Could you design the mount for the stepper that drives our card feed? It holds the motor behind a flat plate, with its shaft pointing at the plate. The motor's axis is the datum, x to the right, seen with the plate in front of the motor.

The flange is 42.3 mm square, with a 22 mm pilot 2 mm high and four M3 threads on a 31 mm square. It must stand 32 mm from the plate. The plate has two M4 threads at x = -39, 12 mm above and below the axis. A toothed belt runs 13.5 mm from the plate to a shaft 54.8 mm away, at 45 degrees below the axis on the side away from the threads. It pulls with up to 51 N, and must be tightened here. The belt and its pulleys need the space between motor and plate. 60 a year.

The motor has to stand off the plate with the belt free to leave on one side, so I use a Z: a foot on the plate, one web, and a flange for the motor. The web stands at x = -26 to -28, on the side away from the belt. It is laser cut from 2 mm 5052 and bent twice at 2 mm inside radius, which is cheap at 60 a year.

The part is 42 mm wide. The sideways share of the belt's pull is 36 N. It acts 17.5 mm from the middle of the motor's flange, so it bends the top of the web with 630 N mm, or 630 / 28 = 22.5 MPa. The downward share is also 36 N. It acts 27 mm from the middle of the web, so it twists the web with 972 N mm, or 3 x 972 / (42 x 2 x 2) = 17 MPa in shear. Together they come to about 38 MPa, a fifth of the 190 MPa or so at which 5052-H32 yields.

The foot has two upright slots, 8 x 4.5. They let the bracket move about 2 mm each way. Since the belt runs at 45 degrees, that changes its centre distance by about 1.4 mm each way. The pilot hole is 22.3, so the motor centres itself.

The part in CadQuery (millimetres):

```python
"""Feed motor bracket, about the motor's axis. Its slots tighten the drive belt; z = 0 is the plate's face under the foot, z runs to the motor and y down."""

import cadquery as cq

SIDES = (-1, 1)
THICK_SHEET = 2
CLEAR = {2: 2.4, 3: 3.4, 4: 4.5}
NEMA_PITCH = 31
NEMA_PILOT = 22
NEMA_HOLES = [(s * NEMA_PITCH / 2, t * NEMA_PITCH / 2) for s in SIDES for t in SIDES]
NEMA_SEAT, MOUNT_W = NEMA_PILOT + 0.1, 42
FEED_STAND = 32
FEED_BRACKET_SCREWS = [(-39, -12), (-39, 12)]

t, half = THICK_SHEET, MOUNT_W / 2
r = t  # inside bend radius
wall, top = -half - 5, FEED_STAND - t

bracket = (
    cq.Workplane("XZ")
    .moveTo(-48, 0)
    .lineTo(wall - r - t, 0)
    .tangentArcPoint((r + t, r + t))
    .lineTo(wall, top - r)
    .tangentArcPoint((r, r))
    .lineTo(half, top)
    .lineTo(half, FEED_STAND)
    .lineTo(wall + r, FEED_STAND)
    .tangentArcPoint((-r - t, -r - t))
    .lineTo(wall - t, r + t)
    .tangentArcPoint((-r, -r))
    .lineTo(-48, t)
    .close()
    .extrude(half, both=True)
)

bracket = (
    bracket.copyWorkplane(cq.Workplane("XY", origin=(0, 0, FEED_STAND)))
    .circle((NEMA_SEAT + 0.2) / 2)
    .pushPoints(NEMA_HOLES)
    .circle(CLEAR[3] / 2)
    .cutBlind(-t)
)

bracket = (
    bracket.copyWorkplane(cq.Workplane("XY"))
    .pushPoints(FEED_BRACKET_SCREWS)
    .slot2D(8, CLEAR[4], 90)
    .cutBlind(t)
)

result = bracket
```
